- Pivot for the joints of a robotic finger. One pin serves two places, so 2,400 are needed a year.
- Datum: one outer face of the joint; the other is 15.6 mm away.
- First place: two outer cheeks, 2.5 mm thick with 3.0 mm holes, and between them a segment that turns on polymer bushes of 3 mm bore.
- Second place: a link's eye, 5.2 mm wide, between two cheeks. The pin's ends lie in seats 5.5 mm wide.
- A bought M2 × 3 screw with a 5 mm flange closes the far end. Tightening it must not squeeze the joint.
- Only the two ends can be reached, with ordinary keys.
- Worst load: 600 N across the pin, shared by two shear planes.
- Visible, and touched by visitors.

The pin has to turn freely, stay in place and look tidy from both sides. It is turned from stainless 420, hardened to 33 HRC and ground to 2.96 mm, for 0.04 mm of play in the bushes.

The shank is 15.7 mm long, 0.1 mm more than the joint. The end screw therefore seats on the pin and leaves the cheeks free. The head has a 5 mm flange, to match the screw's, under a rounded 3.6 mm button. A 1.55 mm hexagon socket in it takes a key that holds the pin while the screw is turned.

The M2 thread is 4 mm deep, so one shear plane lies across it. Only 0.48 mm of wall is left there, or 3.7 mm². Half of 600 N on that area is 80 MPa, which the hardened steel bears easily. Bending loads it more. Each bush is 2 mm long and starts 0.1 mm from its cheek, so from the middle of one to the middle of the other is 1.25 + 0.1 + 1 = 2.35 mm. 300 N on that lever is 705 N mm, and on the threaded section's 2.0 mm³ that makes 350 MPa. At 33 HRC the steel yields at about 800 MPa, so the pin holds. The thin wall is still the pin's weak spot, and the screw should be tightened gently. Medium threadlocker keeps it from working loose as the joint moves.

The model, in FreeCAD:

```python
"""Hinge pin."""

import math

import FreeCAD as App
import Part
from FreeCAD import Vector

LINK_W = 15.6
PIN_THREAD = (4, 5.5)
PIN_D = 3
PIN_PLAY = 0.04
HEAD_D = 5
HEAD_H = 1.1
HEAD_FLANGE = 0.4
BUTTON_D = 3.6
PIN_L = LINK_W + 0.1
SOCKET_FLATS = 1.55
SOCKET_DEPTH = 1.1
HEAD_ROUND = 0.6
Z = Vector(0, 0, 1)


def post(at, along, d, length):
    return Part.makeCylinder(d / 2, length, at, along)


def tapped(at, along, d, depth, drilled):
    """A blind metric thread, and the tap drill's hole beyond it."""
    drill = d - {2: 0.4, 2.5: 0.45, 3: 0.5}[d]
    return post(at, along, d, depth).fuse(post(at, along, drill, drilled))


length = PIN_L
top = HEAD_H

shank = post(Z * -length, Z, PIN_D - PIN_PLAY, length)
shank = shank.makeChamfer(0.2, [e for e in shank.Edges if abs(e.CenterOfMass.z + length) < 0.01])
flange = post(Vector(0, 0, 0), Z, HEAD_D, HEAD_FLANGE)
button = post(Z * HEAD_FLANGE, Z, BUTTON_D, HEAD_H - HEAD_FLANGE)
button = button.makeFillet(HEAD_ROUND, [e for e in button.Edges if abs(e.CenterOfMass.z - top) < 0.01])
pin = shank.multiFuse([flange, button]).removeSplitter()

pin = pin.cut(tapped(Z * -length, Z, 2, *PIN_THREAD))

corner = SOCKET_FLATS / 2 / math.cos(math.pi / 6)
points = [
    Vector(corner * math.cos(i * math.pi / 3), corner * math.sin(i * math.pi / 3), top)
    for i in range(6)
]
socket = Part.Face(Part.makePolygon(points + points[:1])).extrude(Z * -SOCKET_DEPTH)
pin = pin.cut(socket)
pin = pin.cut(post(Z * top, Z * -1, SOCKET_FLATS - 0.05, SOCKET_DEPTH + 0.4))

result = pin.removeSplitter()
Part.show(result)
```
